In each adhesive valve a spring-energised PTFE lip seal, 9 mm outside, closes round a 5 mm rod that strokes 3 mm. We need the part that keeps this seal in its box.

Heights count up from the rim of the box. The rim is flat from 9.7 to 11 mm diameter. Above it the steel body has an M12 × 1 thread from 2.2 to 10 mm, where the body ends. Over that lies a vented leak chamber, 13 mm in diameter, with its roof at 13.5 mm. The rod is guided elsewhere and must not be touched.

Adhesive at 1.2 MPa pushes the seal up with 53 N. The seal takes up its own wear, so nothing needs adjusting. Service is by spanner, with the valve opened. Two valves per machine make 1,200 a year.

Nothing is adjusted here, so the part is a plug that screws home on the rim of the box and leaves the seal uncrushed. I turn it from 303, like metal with the adhesive side, and mill the hexagon.

The lowest 3 mm is a plain nose of 10.7 mm. It passes the unthreaded end of the hole and lands on the rim. Above it come 6 mm of M12 × 1, far more than 53 N needs.

The bore is 5.2 mm. It clears the rod, yet leaves only about 0.1 mm a side behind the seal, too little for the PTFE to creep into. The hexagon is 10 mm across flats, 11.5 mm over its corners, and fits the 13 mm chamber. The nut is 12.5 mm long, so the hexagon stands 2.5 mm out of the body for a spanner and stays 1 mm below the roof.

The hexagon begins at 9 mm, but the body's thread, 10.9 mm inside its crests, runs up to 10 mm. Full 11.5 mm corners would strike it and stop the nose 1 mm above the rim. So I turn the corners down to 10.7 mm diameter from 9 to 10.3 mm. They pass the crests with 0.1 mm a side, the nut screws home, and the spanner keeps 2.2 mm of full corners.

The model, in build123d:

```python
"""Packing nut. Is screwed home on the rim of the packing box. The seal's own spring takes up creep and wear, so nothing is set here."""

from build123d import *

ROD_D = 5
PACKING_THREAD = 12
PACKING_NUT_AF = 10
PACKING_NUT_L = 12.5


def block(xs, ys, zs, mode=Mode.ADD):
    """A box between two values on each axis."""
    with Locations((sum(xs) / 2, sum(ys) / 2, sum(zs) / 2)):
        Box(xs[1] - xs[0], ys[1] - ys[0], zs[1] - zs[0], mode=mode)


def lathe_section(outline):
    """Half a section about z, from corners (diameter, z)."""
    with BuildSketch(Plane.XZ) as half:
        Polygon(*[(d / 2, z) for d, z in outline], align=None)
    return half.sketch


def hexagon(across_flats, z=0, turn=0):
    with BuildSketch(Plane.XY.offset(z)) as outline:
        RegularPolygon(across_flats / 2, 6, major_radius=False, rotation=turn)
    return outline.sketch


def both(size):
    return -size, size


PACKING_NUT_BORE, PACKING_NUT_NOSE, PACKING_NUT_HEX_Z, PACKING_NUT_CORE = ROD_D + 0.2, 3, 9, PACKING_THREAD - 1.3
PACKING_NUT_NECK_Z = 10.3  # up to here the hexagon's corners are turned down, to pass the body's thread
PACKING_NUT_NECK = [(PACKING_NUT_CORE, PACKING_NUT_HEX_Z), (PACKING_THREAD, PACKING_NUT_HEX_Z), (PACKING_THREAD, PACKING_NUT_NECK_Z), (PACKING_NUT_CORE, PACKING_NUT_NECK_Z)]
PACKING_NUT = [(PACKING_NUT_CORE, 0), (PACKING_NUT_CORE, PACKING_NUT_NOSE), (PACKING_THREAD, PACKING_NUT_NOSE + 0.65), (PACKING_THREAD, PACKING_NUT_L)]

with BuildPart() as nut:
    revolve(lathe_section([(PACKING_NUT_BORE, 0), *PACKING_NUT, (PACKING_NUT_BORE, PACKING_NUT_L)]))
    block(both(PACKING_THREAD), both(PACKING_THREAD), (PACKING_NUT_HEX_Z, PACKING_NUT_L), Mode.SUBTRACT)
    extrude(hexagon(PACKING_NUT_AF, PACKING_NUT_HEX_Z), PACKING_NUT_L - PACKING_NUT_HEX_Z)
    revolve(lathe_section(PACKING_NUT_NECK), mode=Mode.SUBTRACT)
    Hole(PACKING_NUT_BORE / 2)

result = nut.part
```
